A crane hoist winds an 11 mm wire rope in one layer on a drum barrel, ten barrels a year. The rope must leave 110 mm from the axis, and 4.0 m of it is wound in a full lift; at least two turns must always remain. Its pull is 6.7 kN, 15 kN at peak.

An end disc and a hub, each 183.9 mm across with 20 mm inside the barrel, are welded into the ends. Three clamp plates hold the rope's tail, each with an M12 bolt, 30 degrees apart, 50 mm from the hub end. A ring nut that guides the rope is screwed on from the other end and runs in the empty groove ahead of it. Room is 340 mm along the axis and 370 mm across.

At 220 mm pitch diameter one turn takes 691 mm, so the lift needs 5.8 turns. With three dead turns, the tail and the guide's thread, the groove gets about 14 turns at 13 mm pitch on a barrel 260 mm long; the cut itself has 15, because it starts beyond the open end.

The groove has a 6 mm radius, a little more than the rope's, and is 4 mm deep in the 217 mm barrel. It runs out through the open end, otherwise the ring nut couldn't be screwed on. At the clamp end it stops in a rounded pocket.

The bore is 180 mm, which leaves 14.5 mm under the working rope. The rope squeezes this wall with 15,000 / (14.5 x 13) = 80 MPa at peak. Both ends are bored to 184 mm, 20 mm deep, to centre disc and hub for welding, so the barrel is weldable S355.

It is turned, then the groove is milled and the three M12 holes tapped through the wall.

The model, in CadQuery:

```python
"""Drum. z runs along its axis, from the open end at -90 to the hub end at 170."""

import cadquery as cq

ROPE_D, DRUM_PITCH_D, GROOVE_PITCH, GROOVES = 11, 220, 13, 15
DRUM_D, DRUM_BORE, DRUM_SEAT, DRUM_FROM, DRUM_TO = 217, 180, 184, -90, 170
GROOVE_FROM, GROOVE_TURN, GROOVE_R = -8 * GROOVE_PITCH, 45, 6  # DIN 15061; it runs out at the drum's end, where the guide is screwed on
CLAMP_AT = 120
CLAMP_ANGLES = (210, 240, 270)
CLAMP_TAP_D = 12
DISC_T = 20
EDGE, BORE_EDGE = 1.0, 0.5  # lead-in chamfers

SHEAVE_ROOT = DRUM_PITCH_D - ROPE_D

outer_r, bore_r, seat_r = DRUM_D / 2, DRUM_BORE / 2, DRUM_SEAT / 2
drum = (
    cq.Workplane("XZ")
    .polyline([
        (outer_r - EDGE, DRUM_FROM),
        (outer_r, DRUM_FROM + EDGE),
        (outer_r, DRUM_TO - EDGE),
        (outer_r - EDGE, DRUM_TO),
        (seat_r + BORE_EDGE, DRUM_TO),
        (seat_r, DRUM_TO - BORE_EDGE),
        (seat_r, DRUM_TO - DISC_T),
        (bore_r + BORE_EDGE, DRUM_TO - DISC_T),
        (bore_r, DRUM_TO - DISC_T - BORE_EDGE),
        (bore_r, DRUM_FROM + DISC_T + BORE_EDGE),
        (bore_r + BORE_EDGE, DRUM_FROM + DISC_T),
        (seat_r, DRUM_FROM + DISC_T),
        (seat_r, DRUM_FROM + BORE_EDGE),
        (seat_r + BORE_EDGE, DRUM_FROM),
    ])
    .close()
    .revolve(360, (0, 0, 0), (0, 1, 0))
)

# The rope groove, cut turn by turn, with a round run-out
centre, start = SHEAVE_ROOT / 2 + GROOVE_R, GROOVE_FROM + GROOVE_PITCH * GROOVE_TURN / 360
helix = cq.Wire.makeHelix(GROOVE_PITCH, GROOVE_PITCH, DRUM_PITCH_D / 2)
turn = (
    cq.Workplane("XZ")
    .moveTo(centre, 0)
    .circle(GROOVE_R)
    .sweep(helix, isFrenet=True)
    .rotate((0, 0, 0), (0, 0, 1), GROOVE_TURN)
)
for k in range(GROOVES):
    drum = drum.cut(turn.translate((0, 0, start + k * GROOVE_PITCH)))

run_out = (
    cq.Workplane("XY")
    .sphere(GROOVE_R + 0.02)
    .translate((centre, 0, start + GROOVES * GROOVE_PITCH))
    .rotate((0, 0, 0), (0, 0, 1), GROOVE_TURN)
)
drum = drum.cut(run_out)

# Tapped holes for the rope clamps, through the wall
tap = cq.Workplane("YZ", origin=(0, 0, CLAMP_AT)).circle(CLAMP_TAP_D / 2).extrude(DRUM_D)
for angle in CLAMP_ANGLES:
    drum = drum.cut(tap.rotate((0, 0, 0), (0, 0, 1), angle))

result = drum
```
